The rear axle of a patrol robot hangs in two trailing arms, and this member ties them together so that they swing as one. Each arm is a pair of 3 mm steel plates; measured from the robot's centreline, they stand at 134 to 137 mm and at 163 to 166 mm on either side. The member crosses them 35 mm behind the pivot axis. When one rear wheel climbs a kerb, 400 N lifts it 165 mm behind the pivot and 300 N pushes it back 15 mm below the pivot, and in the worst case the member alone carries that twist of 70.5 N m to the other arm. It sits in road spray. 100 a year are needed.

Twist decides the section, so it has to be closed. A square steel tube of 20 × 20 × 1.5 mm encloses about 342 mm² at mid-wall, and 70.5 N m gives 70,500/(2 × 342 × 1.5) = 69 MPa of shear, about half of what mild steel bears. An open angle of the same size and wall would see over 2,000 MPa.

A square tube also keys into square holes in the plates, which keeps both arms at nearly the same angle before welding; a round one could turn in the jig. The holes are 0.3 mm wider than the tube, so an arm can still tilt about 1° each way, or 2.5 mm at the axle: the jig must hold both arms by their pivot and axle holes.

The length is 338.3 mm, so each end stands 3 mm outside the outer plate and leaves an edge for the weld. The part needs two saw cuts, and its ends deburred so that they pass through the plates' holes. Its plain ends accept stock caps against the spray, and it is coated together with the arms.

CAD program (CadQuery, mm):

```python
"""Cradle tube. It runs along z from one end, z = 0; the robot's centreline crosses it at z = CRADLE_END."""

import cadquery as cq

TUBE = 20
TUBE_WALL = 1.5
TUBE_R = 2
PLATE = 3
WELDED_PLAY = 0.3
FORK = 26
WELDED_FORK = FORK + WELDED_PLAY
CRADLE_X = 150
CRADLE_END = CRADLE_X + WELDED_FORK / 2 + 2 * PLATE  # half the tube's length
length = 2 * CRADLE_END

bore = (
    cq.Workplane("XY")
    .rect(TUBE - 2 * TUBE_WALL, TUBE - 2 * TUBE_WALL)
    .extrude(length)
    .edges("|Z")
    .fillet(TUBE_R - TUBE_WALL)
)

result = (
    cq.Workplane("XY")
    .rect(TUBE, TUBE)
    .extrude(length)
    .edges("|Z")
    .fillet(TUBE_R)
    .cut(bore)
)
```
